A toothed belt drives the bend axis of a robot's wrist, and this is its driven wheel. Distances run outward from the face of the shaft's bearing.

- Belt S4.5M, 6 mm wide, running from 2 to 8 mm. The motor's pulley has 20 teeth and a flange on the inner side, from 0 to 1.6 mm, and the ratio is 1.5:1.
- Shaft 8 mm, from 0 to 10 mm, with a 2 × 2 × 6 key at mid-length.
- The wheel locates against the bearing's inner ring, 10.6 mm across. A snap ring in front of the bearing leaves 13.2 mm free.
- The bearing's cap is flat at 0, with a boss 19 mm across and 2 mm high.
- A 4 mm grease plug in the cap, 12 mm from the axis and opposite the key at the zero position, must be reachable.
- A cover lies at 13 mm.
- 0.66 N m peak, 3,500 rpm, dry.
- 1,500 a year.

The ratio asks for 30 teeth, 42.2 mm over their tips. The wheel is turned from 6061 bar, its grooves are milled, and it is anodised against belt wear. At peak the key presses with 165 N on the hub. The set screw's hole leaves it about 1.8 × 0.9 mm to bear on, which makes some 100 MPa, against about 275 MPa yield.

A 9.8 mm boss reaches through the snap ring and touches only the bearing's inner ring. The toothed part stops 1 mm short of the cap, and a recess 1.5 mm deep clears the cap's boss by 0.5 mm. One flange, on the outside, keeps the belt from running off toward the cover. The inner side is left without one, as the motor's pulley has its flange there.

An M3 set screw bears on the key and holds the wheel endways. A 5.5 mm hole right through, opposite the keyway, lets a key reach the grease plug without taking the wheel off.

The model, in CadQuery:

```python
"""Large pulley; z = 0 is its outer face, 10 mm out from the bearing's face, and z runs in toward the bearing."""

import math
import cadquery as cq

CLEARANCE = {3: 3.4, 4: 4.5, 5: 5.5, 6: 6.6, 8: 9, 10: 11, 12: 13.5, 16: 18}
PIN_D = 8  # the small shafts
SHAFT_KEY = (2, 1)  # DIN 6885; its width, and its depth in the hub
BELT_PITCH = 4.5
PULLEY_L = 10
PULLEY_TOP = PULLEY_L - 1
PITCH_LINE, GROOVE_W, GROOVE_R, GROOVE_DEPTH, GROOVE_TIP_R, GROOVE_ROOT_R = 0.38, 2.93, 2.98, 1.8, 0.5, 0.8  # the S4.5M groove: its flanks are struck from the pitch line
LARGE_PULLEY = 30
PULLEY_FLANGE = 1.6
PULLEY_BOSS_D = 9.8
PULLEY_RECESS = (31, 1.5)
WRIST_OUTLET_R = 12


def pulley_d(teeth):
    return round(teeth * BELT_PITCH / math.pi - 2 * PITCH_LINE, 2)


def flank(x):
    """Half the groove's width at x out from the pulley's rim."""
    return math.sqrt(GROOVE_R**2 - (x - PITCH_LINE) ** 2) - GROOVE_W / 2


def from_axis(edge):
    center = edge.Center()
    return math.hypot(center.x, center.y)


def pulley_teeth(teeth):
    """The toothed section, with a groove on +x."""
    r = pulley_d(teeth) / 2
    root, middle, mouth = -GROOVE_DEPTH, -GROOVE_DEPTH / 2, PITCH_LINE
    groove = (
        cq.Workplane("XY")
        .moveTo(root, -flank(root))
        .threePointArc((middle, -flank(middle)), (mouth, -flank(mouth)))
        .lineTo(mouth, flank(mouth))
        .threePointArc((middle, flank(middle)), (root, flank(root)))
        .close()
        .extrude(PULLEY_TOP)
    )
    return (
        cq.Workplane("XY")
        .circle(r)
        .extrude(PULLEY_TOP)
        .polarArray(r, 0, 360, teeth)
        .eachpoint(lambda loc: groove.val().moved(loc), combine="cut")
        .edges("|Z")
        .filter(lambda e: from_axis(e) < r - 1)
        .fillet(GROOVE_ROOT_R)
        .edges("|Z")
        .filter(lambda e: from_axis(e) > r - 0.01)
        .fillet(GROOVE_TIP_R)
    )


d, top = pulley_d(LARGE_PULLEY), PULLEY_TOP
recess_d, deep = PULLEY_RECESS
key_w, key_way = SHAFT_KEY

# A flange, the teeth, and a boss that bears on a bearing's inner ring.
body = (
    cq.Workplane("XY")
    .circle((d + 3.5) / 2)
    .extrude(PULLEY_FLANGE)
    .union(pulley_teeth(LARGE_PULLEY))
    .union(cq.Workplane("XY").circle(PULLEY_BOSS_D / 2).extrude(PULLEY_L))
    .cut(cq.Workplane("XY").circle(PIN_D / 2).extrude(PULLEY_L))
    .edges("%CIRCLE")
    .filter(lambda e: abs(e.radius() - PIN_D / 2) < 1e-3)
    .chamfer(0.3)
)

keyway = cq.Workplane("XY").box(PIN_D / 2 + key_way, key_w, PULLEY_L, centered=(False, True, False))
screw = cq.Workplane("YZ", origin=(2, 0, PULLEY_L / 2)).circle(3 / 2).extrude(d / 2 - 2)
outlet = cq.Workplane("XY").center(-WRIST_OUTLET_R, 0).circle(CLEARANCE[5] / 2).extrude(top)  # over the grease outlet
recess = (
    cq.Workplane("XY", origin=(0, 0, top - deep))
    .circle(recess_d / 2)
    .circle(PULLEY_BOSS_D / 2)
    .extrude(deep)
)

result = body.cut(keyway).cut(screw).cut(outlet).cut(recess)
```
